A robot's column has to turn 370° before it's stopped. A 60 mm pin hangs from it at radius 318, its end 23 above the floor of a groove in the base, and pushes this piece along that groove. The groove has a middle radius of 305, is 44 wide and 20 deep, and has round ends whose centres lie 45.5° each side of its middle; the piece must travel 27.5° each way. A keeper, 10 thick and flush with the groove's top, covers it out to radius 292, but only for 22° each side of the groove's middle. Two bought buffers, 35 wide, 70 high and 50 long, meet the pin. Their middles stand at radius 308, 11° each side of the piece's middle and 57 above the groove's floor, and each has two M6 screws 30 apart, one above the other. The pin pushes with 93 kN. A turning flange of radius 285 passes inside, and the column 104 above the floor. We need 400 a year.

The pin pushes 37 mm above the groove's edge, so the piece wants to tip as well as slide. I give it a long curved foot, 18° each side plus round ends, about 235 mm in all. The tipping moment of 93 kN × 47 mm then leaves the keeper about 22 kN. A lip 9.6 thick runs under the keeper with 0.4 of play, and the foot has the same play in the groove's width.

Above the foot stands one tooth between the two buffer seats, about 68 mm thick and 34 wide. At its root it sees 93 000 × 37 / (34 × 68² / 6) = 131 MPa. The weak spot is the foot beside it, which is only 20 high. The keeper's 22 kN behind and the floor's ahead act about 65 mm from the tooth, and bend the foot with 22 000 × 65 / (34 × 20² / 6) = 631 MPa. Ahead of the tooth the pin's thrust adds 93 000 / (34 × 20) = 137 MPa, which makes 768 MPa. 42CrMo4 in its usual temper yields at about 650 MPa in this thickness, so that won't do: the piece must be rough-milled, then hardened and tempered to 38–42 HRC, where it yields at about 1000 MPa, and finished after that. Its inner side is cut back to radius 293 and clears the turning flange by 8 mm. The top is at 92, under the column. Tooth, foot and lip are milled from solid, and the seats are tapped M6. Blackening leaves the sliding fit as it is.

The model, in CadQuery:

```python
"""Trailing stop. Slides from end to end of the base's groove, so that the column can turn more than once round; its long foot leaves the keeper 22 kN when the pin pushes with 93 kN.
The origin lies on the groove's floor at its middle radius; the column's axis is at x = -305."""

import math
import cadquery as cq


def polar(r, angle, centre=(0, 0)):
    return (centre[0] + r * math.cos(math.radians(angle)), centre[1] + r * math.sin(math.radians(angle)))


def pair(centre, pitch, angle):
    return [polar(side * pitch / 2, angle, centre) for side in (1, -1)]


BUFFER_HIGH, BUFFER_LONG = 70, 50
BUFFER_SCREWS = pair((0, 0), 30, 90)
SCREW_D, SCREW_PITCH, SCREW_DEEP = 6, 1, 14
DOG_R = 305
DOG_WIDE = 44
DOG_DEEP = 20
DOG_HALF = 18
DOG_BUFFER_R, DOG_BUFFER_ANGLE = 308, 11  # the middle of the buffer on each side of its tooth
KEEPER_R = 273
KEEPER_WIDE = 38
KEEPER_T = 10


def arc_slot(radius, wide, half, high, centre):
    """A curved slot with round ends whose centres lie half degrees to each side of x."""
    inner, outer = radius - wide / 2, radius + wide / 2
    return (
        cq.Workplane("XY", origin=centre)
        .moveTo(*polar(inner, -half))
        .threePointArc((inner, 0), polar(inner, half))
        .threePointArc(polar(wide / 2, half + 90, polar(radius, half)), polar(outer, half))
        .threePointArc((outer, 0), polar(outer, -half))
        .threePointArc(polar(wide / 2, -half - 90, polar(radius, -half)), polar(inner, -half))
        .close()
        .extrude(high)
    )


def buffer_seat(way):
    """The plane on which a buffer sits, facing away from the tooth."""
    angle = way * DOG_BUFFER_ANGLE
    middle = polar(DOG_BUFFER_R, angle, (-DOG_R, 0))
    x, y = polar(-way * BUFFER_LONG / 2, angle + 90, middle)
    return cq.Plane(
        origin=(x, y, DOG_HIGH - BUFFER_HIGH / 2),
        xDir=(*polar(1, angle), 0),
        normal=(*polar(way, angle + 90), 0),
    )


DOG_PLAY, DOG_BACK_R = 0.4, KEEPER_R + KEEPER_WIDE / 2 + 1
DOG_LIP, DOG_HIGH = DOG_DEEP - KEEPER_T - DOG_PLAY, DOG_DEEP + 2 + BUFFER_HIGH
DOG_SEATS = [buffer_seat(way) for way in (1, -1)]

dog = arc_slot(DOG_R, DOG_WIDE - DOG_PLAY, DOG_HALF, DOG_HIGH, (-DOG_R, 0, 0))
dog = dog.cut(cq.Workplane("XY", origin=(-DOG_R, 0, DOG_LIP)).circle(DOG_BACK_R).extrude(DOG_HIGH - DOG_LIP))

for seat in DOG_SEATS:
    dog = dog.cut(cq.Workplane(seat).rect(DOG_R, 2 * (DOG_HIGH - DOG_DEEP) - BUFFER_HIGH).extrude(DOG_R))
    # buffer screws: the thread, then its core drilled three pitches deeper
    screws = cq.Workplane(seat).pushPoints(BUFFER_SCREWS)
    dog = dog.cut(screws.circle(SCREW_D / 2).extrude(-SCREW_DEEP))
    screws = cq.Workplane(seat).pushPoints(BUFFER_SCREWS)
    dog = dog.cut(screws.circle((SCREW_D - SCREW_PITCH) / 2).extrude(-SCREW_DEEP - 3 * SCREW_PITCH))

result = dog
```
